A ceiling-hung robot arm carries its cables and hoses inside its cast links. At two places, in the shoulder and in the upper arm, the bundle must be held down so that joint motion doesn't drag it along. One part should serve both places.

- Seats: two flat bosses, at least 12 mm across, level with each other, each with an M4 thread; centres 68 mm apart. The bundle crosses midway between them. The floor there lies 10 mm under the seats in the shoulder, 6 mm in the upper arm.
- Largest bundle: 15 lines of 3 to 8.5 mm, 376 mm² in section, in a foam wrap.
- A cover lies 23.5 mm above the seats in the shoulder, 25.5 mm in the upper arm.
- Pull along the bundle: 50 N.
- No sharp bend may press on the lines.
- Dry, closed space; some glue vapour.
- 600 a year.

The clamp has to bridge a soft bundle and stand on two bosses, so it is a strap with an arch and two feet. Inside, the arch is 50 mm wide and 17 mm high. With the 10 mm down to the shoulder's floor, the bundle has 50 × 27 = 1,350 mm², of which the lines take 28 %; in the upper arm it has 50 × 23 = 1,150 mm². The foam has to fill what is left, down to the floor, or the bundle slips. With 1.5 mm sheet the top is at 18.5 mm, 5 mm under the nearer cover.

It is a laser-cut strip of DC01 steel with four bends, zinc-plated. That needs no tool of its own at 600 a year. The bends have a 1.5 mm inside radius, so those at the feet turn a 3 mm radius toward the lines. The strip's long edges cross the lines. Left square from the laser, they would chafe through the foam to hoses and cables, so they are rounded to 0.5 mm on both faces while the strip is still flat, before bending and plating.

The strip is 12 mm wide, no wider than the bosses, and takes a 9 mm washer. Each foot has a 4.5 mm hole at 34 mm from the middle and ends 6 mm beyond it. A 50 N pull at the top twists each foot. Counting only the 11 mm between the rounded edges, that is 3 × 25 × 17 / (11 × 1.5²) = 52 N/mm², which mild steel bears.

The model, in build123d:

```python
"""Harness clamp."""

import math
from build123d import *

CLEAR = {3: 3.4, 4: 4.5, 5: 5.5, 6: 6.6}
CLAMP_SPAN, CLAMP_WIDTH, CLAMP_ARCH, CLAMP_T = 68, 12, (50, 17), 1.5
CLAMP_EDGE = 0.5  # radius on the strip's long edges, which cross the lines
CLAMP_FEET = [(-CLAMP_SPAN / 2, 0), (CLAMP_SPAN / 2, 0)]


def eased(points, place):
    """Edges through points (u, v), with a radius at each that has a third number; `place` puts them in space."""
    edges, last = [], Vector(points[0][:2])
    for a, b, c in zip(points, points[1:], points[2:] + [None]):
        corner = Vector(b[:2])
        if len(b) < 3:
            edges.append(Edge.make_line(place(last), place(corner)))
            last = corner
            continue
        p, q = (Vector(a[:2]) - corner).normalized(), (Vector(c[:2]) - corner).normalized()
        half = math.radians(p.get_angle(q)) / 2
        start, stop = corner + p * (b[2] / math.tan(half)), corner + q * (b[2] / math.tan(half))
        edges += [Edge.make_line(place(last), place(start)), Edge.make_three_point_arc(place(start), place(corner + (p + q).normalized() * (b[2] / math.sin(half) - b[2])), place(stop))]
        last = stop
    return edges


(w, h), t, foot = CLAMP_ARCH, CLAMP_T, CLAMP_SPAN / 2 + 6
upper = [(foot, t), (w / 2 + t, t, t), (w / 2 + t, h + t, 2 * t)]
lower = [(w / 2, h, t), (w / 2, 0, 2 * t), (foot, 0)]
other = lambda half: [(-x, *rest) for x, *rest in half[::-1]]
with BuildPart() as clamp:
    section = Face(Wire(eased([*upper, *other(upper), *other(lower), *lower, upper[0]], lambda v: (v.X, 0, v.Y))))
    extrude(section, CLAMP_WIDTH / 2, both=True)
    fillet([e for e in clamp.edges() if abs(e.center().Y) > 1 and abs(e.center().X) < foot - 1], CLAMP_EDGE)  # all along both sides, but not the feet's ends
    with Locations(*CLAMP_FEET):
        Hole(CLEAR[4] / 2)

result = clamp.part
```
